Patch cords in a 1U rack cable manager lie between two rows of supports. Design one row; the same part turned over makes the other, so 40,000 a year. Heights are from the unit's middle, depths from the steel panel's front face.

- **Panel:** 2.5 mm thick, ten 4.5 mm holes at 44.45 mm pitch, 12 mm up, for 3.5 x 13 thread-forming screws from behind. Its edge is 19.8 mm up, coated, over 415 mm.
- **Cover clips** snap onto 4.5 mm round bars, axis 85 mm forward and 14 mm up, with 5 mm gaps midway between screws. A 0.75 mm radius bead stands 0.7 mm proud along their front, 13 degrees toward the middle.
- **Cover's back:** 98 mm forward; it needs rests.
- **Cords:** 6 mm, some 8 mm, pushed in through the gaps; 4.8 mm ties. Cord edges R1 or more.
- **Load:** 30 N at any bar.
- **Limits:** 22 mm up, 450 mm long, UL 94 V-0.

Cords must push in through 5 mm gaps, so the supports have to spring sideways: ten slender fingers on a rail, moulded in PC-ABS V0. Each tapers from 10 to 7 mm wide and is cored to a U with 2.5 mm walls. At the end of the screw boss, 30 N gives 30 x 71 / 104 = 20 MPa; at a bar's tip, the bar sees 54, close to yield.

The mould draws across the fingers, so the grooves open outward and the smooth side faces the cords, with 3 mm edges. A slide forms the back, which has no draft and clamps flat to the panel. Each root has a 7 mm boss with a 2.8 mm pilot hole.

Ten tabs lie on the panel's edge and set the height while the screws go in. A flag on each tip ends 0.5 mm behind the cover, as its rest, and reaches to 4.5 mm from the middle to keep the bundle in. Five notches in the rail take the ties.

Cord edges need R1. At 0.9 mm the flags' ends would miss it by 0.1 mm, so they have 1 mm, and the flags' corners have 1.2 mm to make room. The tie notches, the rail's ends and the lower edge of the skirt behind the cords lie outside the 3 mm rounding and would be sharp, so they are rounded to 1 mm too.

CAD program (CadQuery, mm):

```python
"""Finger strip."""

import math

import cadquery as cq

HEIGHT = 43.65
COVER_Y = -98
FINGERS, PITCH = 10, 44.45
STRIP_L, STRIP_TOP = 442, 21.3
RAIL_H, RAIL_D = 11, 7.7
SKIRT_T, SKIRT_EDGE = 3, 1
ROOT_W, TIP_W = 10, 7
ROOT_R, RIM_R, CORD_R, NOSE_R, BLEND_R = 3, 1.5, 3, 3.2, 1
KNEE_Y, KNEE_R = -46, 60
RIB_Y, RIB_T = -21, 1.5
TIE_W, TIE_H = 13, 4.5
TAB_W, TAB_T, TAB_L, TAB_OFFSET = 17, 1.5, 7.5, 17.5
WALL, GROOVE_R, FLOOR_R, DRAFT = 2.5, 0.8, 0.6, 0.6  # coring and draft
BAR_D, BAR_Y, BAR_Z, ENTRY = 4.5, -85, 14, 5  # pivot bar on each finger, and the cords' entry between two bars
CAM_H, CAM_R, CAM_ANGLE = 0.7, 0.75, 13  # bead along the bar's front, behind which the open cover clicks
FLAG_W, FLAG_T, FLAG_Z, REST_GAP = 10, 2.5, 4.5, 0.5  # flag on each finger tip, just behind the cover
FLAG_R, EDGE_R = 1.2, 1  # the flags' corners, and the least round on a cord edge
SCREW_Z = 12
BOSS_D, PILOT_D, PILOT_L = 7, 2.8, 11.5  # its boss
RAIL_UNDER = STRIP_TOP - RAIL_H
FINGER_X = [(i - (FINGERS - 1) / 2) * PITCH for i in range(FINGERS)]
BAY_X = [x + PITCH / 2 for x in FINGER_X[:-1]]
TIE_X = BAY_X[::2]
TAB_X = [x + side * TAB_OFFSET for x in TIE_X for side in (-1, 1)]
BAR_R = BAR_D / 2
CAM_AT = [(CAM_R - BAR_R - CAM_H) * turn(math.radians(CAM_ANGLE)) for turn in (math.cos, math.sin)]
NOSE_Y, NOSE_TOP = COVER_Y + REST_GAP + FLAG_T / 2, BAR_Z + RIM_R


def drafted(plan, depth):
    """A body of that plan which hangs from the strip's top and narrows downward."""
    return cq.Workplane("XY", origin=(0, 0, STRIP_TOP)).placeSketch(plan).extrude(-depth, taper=DRAFT)


def finger_plan(inset, y0, y1):
    """Corners of a finger's taper between y0 and y1, drawn in by inset."""
    w0, w1 = ((ROOT_W + (TIP_W - ROOT_W) * (y + RAIL_D) / (NOSE_Y + RAIL_D)) / 2 - inset for y in (y0, y1))
    return [(-w0, y0), (-w1, y1), (w1, y1), (w0, y0)]


def finger_side(y0, y1):
    """All that lies above the fingers' outer face, from y0 to y1: level to the knee, sloping to the bar, level again."""
    knee, dip = (KNEE_Y, STRIP_TOP), (BAR_Y, NOSE_TOP)
    return (
        cq.Workplane("YZ", origin=(-STRIP_L, 0, 0))
        .polyline([(y1, knee[1]), (y1, HEIGHT), (y0, HEIGHT), (y0, dip[1]), dip, knee])
        .close()
        .extrude(2 * STRIP_L)
        .edges(cq.selectors.NearestToPointSelector((0, *knee)))
        .fillet(KNEE_R)
        .edges(cq.selectors.NearestToPointSelector((0, *dip)))
        .fillet(RAIL_H)
    )


def on_fingers(body, y, z):
    """That body on each finger."""
    points = [(x, y, z) for x in FINGER_X]
    return cq.Workplane("XY").pushPoints(points).eachpoint(lambda loc: body.val().moved(loc))


def screw_bosses():
    """A round-ended boss in the root of each finger."""
    boss = cq.Workplane("XZ").circle(BOSS_D / 2).extrude(PILOT_L + WALL).faces("<Y").edges().fillet(CORD_R)
    return on_fingers(boss, 0, SCREW_Z)


def strip_grooves():
    """The coring of fingers and rail, open to the outside, with two cross ribs in each finger."""
    end_l = STRIP_L / 2 - WALL - FINGER_X[-1] - ROOT_W / 2
    end_x = (STRIP_L - 2 * WALL - end_l) / 2
    plan = cq.Sketch().push([(x, 0) for x in FINGER_X])
    for y0, y1 in ((-RAIL_D, RIB_Y + RIB_T / 2), (RIB_Y - RIB_T / 2, BAR_Y + WALL / 2), (BAR_Y - WALL / 2, NOSE_Y + WALL)):
        plan = plan.face(cq.Wire.makePolygon([cq.Vector(*p) for p in finger_plan(WALL, y0, y1)], close=True))
    for centres, length in ((FINGER_X, ROOT_W - 2 * WALL), (BAY_X, PITCH - ROOT_W), ((-end_x, end_x), end_l)):
        plan = plan.reset().push([(x, -RAIL_D / 2) for x in centres]).rect(length, RAIL_D - 2 * WALL)
    plan = plan.reset().vertices().fillet(GROOVE_R).reset()
    return drafted(plan, RAIL_H - WALL).faces("<Z").edges().fillet(FLOOR_R)


def pivot_bar():
    """A round bar with domed ends, and a bead along its front as the cam."""
    cam = (
        cq.Workplane("YZ")
        .cylinder(PITCH - ENTRY - 2 * RIM_R - CAM_R / 3, CAM_R)
        .edges("%CIRCLE")
        .chamfer(CAM_R / 2)
    )
    bar = cq.Workplane("YZ").cylinder(PITCH - ENTRY, BAR_R).edges("%CIRCLE").fillet(RIM_R)
    return bar.union(cam.translate((0, *CAM_AT)))


def edges_along(part, y, z):
    """The edges that run along the strip near y and z."""
    return part.edges("|X").filter(lambda e: abs(e.Center().y - y) < 0.2 and abs(e.Center().z - z) < 0.2)


flag_plan = (
    cq.Workplane("XY", origin=(0, 0, BAR_Z))
    .placeSketch(cq.Sketch().rect(FLAG_W, FLAG_T).vertices().fillet(FLAG_R).reset())
)
flag = (
    flag_plan.extrude(NOSE_TOP + BLEND_R - BAR_Z, taper=DRAFT)
    .union(flag_plan.extrude(FLAG_Z - BAR_Z, taper=DRAFT))
    .faces("<Z or >Z")
    .edges()
    .fillet(EDGE_R)
)

# Comb of rail and fingers, rounded all along for the cords
outline = [(-STRIP_L / 2, RAIL_D), (-STRIP_L / 2, -RAIL_D)]
for finger_x in FINGER_X:
    outline += [(finger_x + x, y) for x, y in finger_plan(0, -RAIL_D, NOSE_Y - TIP_W)]
outline += [(STRIP_L / 2, -RAIL_D), (STRIP_L / 2, RAIL_D)]
comb = (
    cq.Sketch()
    .face(cq.Wire.makePolygon([cq.Vector(*p) for p in outline], close=True))
    .vertices(cq.selectors.BoxSelector((1 - STRIP_L / 2, -RAIL_D - 1, -1), (STRIP_L / 2 - 1, -RAIL_D + 1, 1)))
    .fillet(ROOT_R)
    .reset()
    .vertices("<Y")
    .fillet(NOSE_R)
    .reset()
)
strip = drafted(comb, RAIL_H).cut(finger_side(2 * BAR_Y, TAB_L))
strip = edges_along(strip, -RAIL_D, STRIP_TOP).fillet(RIM_R)
strip = edges_along(strip, -RAIL_D, RAIL_UNDER).fillet(CORD_R)

# Tie slots: notches in the rail that open into its groove
strip = strip.cut(
    cq.Workplane("XY", origin=(0, 0, RAIL_UNDER))
    .pushPoints([(x, 0) for x in TIE_X])
    .rect(TIE_W, 3 * RAIL_D)
    .extrude(TIE_H, taper=DRAFT)
)
# Their rims, rounded for the cords before the skirt closes their back
strip = strip.edges().filter(
    lambda e: min(abs(e.Center().x - x) for x in TIE_X) < TIE_W / 2 + 0.2
    and e.Center().y < -RAIL_D / 2
    and e.Center().z < RAIL_UNDER + TIE_H + 0.2
).fillet(EDGE_R)

# Skirt
strip = strip.union(drafted(cq.Sketch().rect(STRIP_L, 2 * SKIRT_T), STRIP_TOP - SKIRT_EDGE))
strip = edges_along(strip, -SKIRT_T, RAIL_UNDER).fillet(BLEND_R)

# The back has no draft and bears flat on the panel; the fingers end in their flags
strip = strip.intersect(
    cq.Workplane("XY", origin=(0, NOSE_Y, 0)).box(2 * STRIP_L, -NOSE_Y, 2 * HEIGHT, centered=(True, False, True))
)

# Ends of rail and skirt, and the skirt's lower edge, rounded for the cords; the back's own edges stay sharp
strip = strip.edges().filter(
    lambda e: e.Center().y < -0.1
    and (abs(e.Center().x) > STRIP_L / 2 - 0.5 or e.Center().z < SKIRT_EDGE + 0.1)
).fillet(EDGE_R)

# Pivot bars: they overhang the bays, and a cord springs two fingers apart to pass
strip = strip.union(on_fingers(pivot_bar(), BAR_Y, BAR_Z))

# Flags: they keep the bundle in the open channel, and the shut cover rests on them when it is pushed
strip = strip.union(on_fingers(flag, NOSE_Y, 0))

# Coring, screw bosses and pilot holes
strip = strip.cut(strip_grooves()).union(screw_bosses())
strip = strip.cut(
    cq.Workplane("XZ")
    .pushPoints([(x, SCREW_Z) for x in FINGER_X])
    .circle(PILOT_D / 2)
    .extrude(PILOT_L, taper=DRAFT)
)

# Tabs that lie on the panel's edge and set the strip's height
strip = strip.union(
    cq.Workplane("XZ")
    .pushPoints([(x, STRIP_TOP - TAB_T / 2) for x in TAB_X])
    .placeSketch(cq.Sketch().rect(TAB_W, TAB_T).vertices().fillet(TAB_T / 3).reset())
    .extrude(-TAB_L, taper=DRAFT)
)

result = strip
```
